The rotor of our 3.7 kW two-pole pump motor needs its conducting cage: bars through the laminated core, joined at both ends.

The core is 91 mm across and 100 mm long. It has 20 closed slots between 28.5 and 44.4 mm radius, 2.6 mm wide at the inside and 6.4 mm at the outside, skewed by 15 degrees from end to end. Each has a section of about 67 mm².

At assembly the stator, with a 92 mm bore, is lowered over the finished rotor. The shaft has a 38 mm collar below the core. Above the core there is 39 mm to the bearing's housing, and below it more. The rotor turns at about 3,500 rpm and gives 10.1 N m. It has to be balanced by taking metal off this piece, since neither core nor shaft may be cut. We make 3,000 motors a year, with one cage in each.

Closed, skewed slots can't take straight bars, so the cage is cast into the stacked core in a metal mould. A356 runs well into slots that narrow to 2.6 mm. It conducts less well than pure aluminium, which costs a little speed.

The slots fix the bars; the end rings are mine to choose. In a two-pole motor with 20 bars a ring carries 1 / (2 × sin 9°) = 3.2 times the current of a bar. It would need 3.2 × 67 = 214 mm² to run no hotter than the bars. Each ring is 22 mm high and reaches from 21 to 44.8 mm radius, close to 500 mm². The surplus keeps the rings cool and leaves metal to drill away for balance.

The outer radius stays 1.2 mm inside the stator's bore, so the stator passes over it. The inner one clears the shaft's collar by 2 mm. Both faces taper away from the core so that the mould halves draw off.

CAD program (CadQuery, mm):

```python
"""Rotor cage."""

import cadquery as cq

CORE_L = 100
SLOTS = 24
BARS = 20
SKEW = 360 / SLOTS
RING_R = (21, 44.8)
RING_H = 22


def rotor_bar():
    """Skewed by one slot of the stator."""
    section = (
        cq.Sketch()
        .polygon([(28.5, -1.3), (44.4, -3.2), (44.4, 3.2), (28.5, 1.3), (28.5, -1.3)])
        .vertices("<X")
        .fillet(1.2)
        .reset()
        .vertices(">X")
        .fillet(2.7)
        .reset()
    )
    return cq.Workplane("XY").placeSketch(section).twistExtrude(CORE_L, SKEW)


def end_ring():
    """A ring about z, from its section (r, z)."""
    inner, outer = RING_R
    section = (
        cq.Sketch()
        .polygon(
            [
                (inner, 0),
                (outer, 0),
                (outer - 1, RING_H),
                (inner + 1.2, RING_H),
                (inner, 0),
            ]
        )
        .vertices(">Y")
        .fillet(3)
        .reset()
    )
    return cq.Workplane("XZ").placeSketch(section).revolve(360, (0, 0, 0), (0, 1, 0))


bar = rotor_bar()
ring = end_ring()

cage = ring.rotate((0, 0, 0), (1, 0, 0), 180)
for i in range(BARS):
    cage = cage.union(bar.rotate((0, 0, 0), (0, 0, 1), i * 360 / BARS))
cage = cage.union(ring.translate((0, 0, CORE_L)))

result = cage
```
